Behind the main fin stack of a processor heat sink, a heat pipe climbs from the base to the top of that stack. This block adds cooling surface around the climbing pipe.

Origin: centre of the block's footprint on the base; x along the air, y towards the rear, z up; mm.

- Room: 34 in x, 12.8 in y, 40 in z. The main stack's flat face is at y = −6 and should close the last channel.
- The pipe, 6 in diameter, stands upright at x = 8.5, y = 2.35. At the top it bends forward at R12 to run along −y at z = 28.5.
- At the foot it bends at R12 towards −x, turned 15° forward, flattening to 7.8 × 3 and sinking into the base. This bend starts at z = 10.4.
- The pipe is already in place, so the block comes down over it.
- Heat should enter from the base and from the upper bend, both by solder.
- Air: 3 m/s at 35 °C.
- 100,000 a year.

Because the block is lowered over a fixed pipe, every fin needs a slot open at the foot. One outline serves all six fins, so a single progressive die can fold and zip them from 0.3 mm aluminium 1050. They are nickel plated for soldering.

The slot is 6.2 wide, which gives the pipe 0.1 on each side. It runs up to z = 31.6, just over the pipe's upper run, and at least 2.4 of fin joins the two halves above it. Below z = 13 it flares by 8.5 towards −x to clear the lower bend.

Flanges 6 high on both sides of the slot, from z = 22.5 to 28.5, give solder a surface along the upper bend. That holds for the four front fins; at this height the pipe has already curved away from the rear two, which are heated through their feet. What remains of the foot is flanged and soldered to the base.

At a 2 mm pitch the block is 12 deep, and its last flanges meet the main stack. Two rows of locks at the top and two at the foot hold it together; one foot row sits in the short piece beyond the slot.

CAD program (FreeCAD, mm):

```python
"""Right rear fins.

Here y is up from the base and z runs forward from the block's rear face: the brief's z is y, and its y is 6 - z.
PIPE_X and BLOCK_X count from the middle of the heat sink, PIPE_Z from the underside of its base.
"""

import math

import FreeCAD as App
import Part
from FreeCAD import Vector

BASE_T = 4.5
PIPE_D = 6
PIPE_X = 33
PIPE_Z = 33
SOLDER = 0.1  # gap over and under a flat pipe, and beside a round one
STRIP, PITCH, FIN_R, FOLD_R = 0.3, 2, 2.5, 0.2
TALL_H = 34.5
REAR_FINS = 6
BLOCK_L, BLOCK_X = 33, 24.5
FOOT_END = 0.5  # the foot flange stops short of a fin's end
LOCK_X, LOCK_W, LOCK_SLIT = 8.5, 3.4, 0.3
TONGUE_L, TONGUE_NECK, TONGUE_HEAD, LOCK_PLAY = 1.5, 1.2, 2, 0.05
HOOK_L, CHEEK_L = 0.3, 0.9  # where a tongue's head is widest, from and to
TALL_LOCK = (0.6, 0.2)
COLLAR_D = PIPE_D + 2 * SOLDER
FLARE_W, FLARE_H = 8.5, 13  # the rear fins straddle the riser in a slot, which flares over its lower bend
SEAT_H = 6  # a flange on each side of that slot is soldered to the upper bend; the foot lies on the flat pipe


def fin(length, height, rows, lock, count, slot_x):
    """One fin, standing on y = 0: its outline (x, y, radius) and flanges, both anticlockwise, and the places of its locks."""
    half, (tip, sunk) = length / 2, lock
    x0, x1, axis = slot_x - COLLAR_D / 2, slot_x + COLLAR_D / 2, PIPE_Z - BASE_T
    crown = axis + COLLAR_D / 2
    outline = [
        (-half, 0, 0),
        (x0 - FLARE_W, 0, 0),
        (x0, FLARE_H, 0),
        (x0, crown, PIPE_D / 2),
        (x1, crown, PIPE_D / 2),
        (x1, 0, 0),
        (half, 0, 0),
        (half, height, FIN_R),
    ]
    flanges = [
        ((FOOT_END - half, 0), (x0 - FLARE_W, 0)),
        ((x0, axis - SEAT_H), (x0, axis)),
        ((x1, axis), (x1, axis - SEAT_H)),
        ((x1, 0), (half - FOOT_END, 0)),
    ]
    foot_rows = (rows[0], (x1 + half - FOOT_END) / 2)
    edge = half - FIN_R
    for x in sorted(rows, reverse=True):
        x0, x1 = x - LOCK_W / 2, x + LOCK_W / 2
        outline += [(x1, height, 0), (x1, height - sunk, 0), (x0, height - sunk, 0), (x0, height, 0)]
        flanges += [((edge, height), (x1, height)), ((x1 - LOCK_SLIT, height - sunk), (x0 + LOCK_SLIT, height - sunk))]
        edge = x0
    outline.append((-half, height, FIN_R))
    flanges.append(((edge, height), (FIN_R - half, height)))
    locks = [(x, height - sunk) for x in rows] + [(x, STRIP) for x in foot_rows]
    return dict(outline=outline, flanges=flanges, count=count, height=height, locks=locks, tip=tip)


BLOCK_ROWS = (-LOCK_X, LOCK_X)
REAR_FIN = fin(BLOCK_L, TALL_H, BLOCK_ROWS, TALL_LOCK, REAR_FINS, slot_x=PIPE_X - BLOCK_X)


def tongue(tip):
    """It runs on from a flange, through the next fin, and hooks behind that fin's web on both sides."""
    right = [(TONGUE_NECK / 2, 0), (TONGUE_HEAD / 2, HOOK_L), (TONGUE_HEAD / 2, CHEEK_L), (tip / 2, TONGUE_L)]
    return right + [(-x, y) for x, y in reversed(right)]


def fin_stack(outline, flanges, count, height, locks, tip):
    """Fins zipped along z: flanges set the pitch, and the tongues at top and foot lie in the next fin's openings."""
    corners = [Vector(x, y, 0) for x, y, _ in outline]
    first = Part.Face(Part.makePolygon(corners + corners[:1])).extrude(Vector(0, 0, STRIP))
    for x, y, radius in outline:
        if radius:
            middle = Vector(x, y, STRIP / 2)
            corner = min(first.Edges, key=lambda e: e.CenterOfMass.distanceToPoint(middle))
            first = first.makeFillet(radius, [corner])

    for start, end in flanges:
        along = Vector(*end, 0) - Vector(*start, 0)
        flange = Part.makeBox(along.Length, STRIP, PITCH)
        angle = math.degrees(math.atan2(along.y, along.x))
        flange.Placement = App.Placement(Vector(*start, 0), App.Rotation(Vector(0, 0, 1), angle))
        first = first.fuse(flange).removeSplitter()
        if start[1] == height:
            bend = FOLD_R * math.sqrt(0.5)
            inner = Vector(end[0], height - FOLD_R, 0)
            outer = Vector(end[0], height, FOLD_R)
            sharp = Vector(end[0], height, 0)
            arc = Part.Arc(outer, Vector(end[0], height - FOLD_R + bend, FOLD_R - bend), inner)
            profile = Part.Wire([
                Part.LineSegment(inner, sharp).toShape(),
                Part.LineSegment(sharp, outer).toShape(),
                arc.toShape(),
            ])
            fold = Part.Face(profile).extrude(Vector(along.Length, 0, 0))
            first = first.cut(fold)

    # each later fin has openings, with the tongues of the fin before it in them
    points = tongue(tip)
    down = Vector(0, -STRIP, 0)
    hooks = [
        Part.Face(Part.makePolygon([Vector(x + dx, y, z) for dx, z in points + points[:1]]))
        for x, y in locks
    ]
    later = first
    for hook in hooks:
        opening = hook.makeOffset2D(LOCK_PLAY, join=2).extrude(down)
        later = later.cut(opening)
    for hook in hooks:
        later = later.fuse(hook.extrude(down))
    later = later.removeSplitter()

    stack = first
    for i in range(1, count):
        stack = stack.fuse(later.translated(Vector(0, 0, i * PITCH)))
    return stack.removeSplitter()


result = fin_stack(**REAR_FIN)
Part.show(result)
```
